- Propeller for a 192.5 g camera drone with four rotors; this one turns anticlockwise seen from above and pushes air down.
- Datum: the motor's flat face, looking down, at z 0.
- Motor: bell 14 across, its lower edge chamfered 0.4, with a 1.5 shaft reaching 2.1 below the face. M1.4 threads on a 2.6 radius; two screws 3 long, heads 2.6 x 0.6, go in from below.
- Thrust: 0.47 N in hover at about 21,500 rpm, 0.9 N at 30,000 rpm. Motor torque: 3.5 mN m rated, 6.6 peak.
- Free space in the cage: radius 31, from z -4.4 to z +5.
- Nothing may stand below the hub that a guard rib could catch.
- Outdoor use, with occasional knocks from grass and twigs.
- 200,000 a year.

With only 31 mm of radius, I take a 59 mm propeller and get the thrust from blade area: four blades, up to 9.4 wide, at about 38 mm pitch.

Centrifugal pull is the main load. A blade weighs about 0.22 g with its centre near 17 mm, so at 30,000 rpm it pulls 0.00022 x 0.017 x 3,142² = 37 N. The blade therefore runs nearly straight out of the hub. Its root is 2.0 thick and about 8.4 mm² in section, which makes 4.4 MPa. The blade's middle still lies about 1.3 above the root's, so the pull also bends the root with 37 x 1.3 = 48 N mm. On a section modulus of about 2.6 mm³ that adds 18 MPa. The 23 MPa in all is under a quarter of the 100 MPa or so that moist PA6-GF30 bears. Further out it thins to 1.05, and to 0.8 at the tip, with edges no thinner than 0.65 so that they fill and survive knocks.

The hub matches the 14 mm bell and is 2.2 thick. A recess 0.6 deep takes the screw heads flush. The 1.55 bore centres it on the shaft, and two screws carry the torque.

PA6-GF30 is stiff enough for thin blades, and injection moulding gives the twisted shape in one shot.

The part in build123d (millimetres):

```python
"""Anticlockwise propeller."""

import functools
import math
from build123d import *

CLEAR_D = 1.6
BELL_D = 14.0
SHAFT_D = 1.5
PROP_HOLES_R, HUB_H, HUB_FLOOR, HUB_RECESS_D = 2.6, 2.2, 1.6, 11.6
BLADES, BLADE_EDGE, BLADE_CROWN, CAMBER = 4, 0.65, 0.4, 0.04
BLADE = [  # radius, leading edge across, trailing edge across, their heights, thickness (38 mm of pitch)
    (6.2, 3.0, -2.6, -1.3, -1.3, 1.8), (7.6, 2.8, -1.7, -0.6, -1.2, 2.0), (10, 4.8, -2.6, 1.6, -1.4, 1.5), (12.5, 6.0, -3.0, 2.6, -1.5, 1.1),
    (15.5, 6.6, -2.8, 2.4, -1.4, 1.05), (19, 6.8, -2.2, 1.9, -1.0, 1.05), (22.5, 6.7, -1.5, 1.4, -0.8, 1.05), (25.5, 5.4, -0.8, 0.9, -0.6, 1.05),
    (28, 3.3, -0.3, 0.4, -0.4, 1.0), (29.4, 1.9, 0.2, 0.1, -0.3, 0.8)]


def rods(places, d, start, end, mode=Mode.ADD, on=Plane.XY):
    """Plain cylinders."""
    with Locations(*(on * Pos(x, y, (start + end) / 2) for x, y in places)):
        Cylinder(d / 2, abs(end - start), mode=mode)


def holes(places, d, start, end, on=Plane.XY):
    """Plain holes."""
    rods(places, d, start, end, Mode.SUBTRACT, on)


def ring_of(count, radius, first=0, centre=(0, 0)):
    """Places evenly spaced on a circle."""
    angles = [math.radians(first + 360 * k / count) for k in range(count)]
    return [(centre[0] + radius * math.cos(a), centre[1] + radius * math.sin(a)) for a in angles]


CENTRE = [(0, 0)]


def blade_line(row, rise, edge_rise):
    """Leading edge, middle and trailing edge of a blade's section, lifted off its camber line."""
    radius, lead, trail, lead_z, trail_z, _ = row
    middle_z = (lead_z + trail_z) / 2 + CAMBER * (lead - trail)
    return Vector(radius, lead, lead_z + edge_rise), Vector(radius, (lead + trail) / 2, middle_z + rise), Vector(radius, trail, trail_z + edge_rise)


def blade_section(row):
    thick = row[-1]
    edge = max(BLADE_EDGE, thick - BLADE_CROWN)
    upper, lower = blade_line(row, thick / 2, edge / 2), blade_line(row, -thick / 2, -edge / 2)[::-1]
    return Face(Wire([Edge.make_three_point_arc(*upper), Edge.make_line(upper[2], lower[0]), Edge.make_three_point_arc(*lower), Edge.make_line(lower[2], upper[0])]))


PROP_SCREWS = ring_of(2, PROP_HOLES_R, 45)


@functools.cache
def make_anticlockwise_propeller():
    with BuildPart() as blade:
        loft([blade_section(row) for row in BLADE])
    with BuildPart() as propeller:
        rods(CENTRE, BELL_D, -HUB_H, 0)
        with PolarLocations(0, BLADES):
            add(blade.part)
        holes(CENTRE, HUB_RECESS_D, -HUB_H, -HUB_FLOOR)
        holes(CENTRE, SHAFT_D + 0.05, -HUB_H, 0)
        holes(PROP_SCREWS, CLEAR_D, -HUB_H, 0)
    return propeller.part


result = make_anticlockwise_propeller()
```
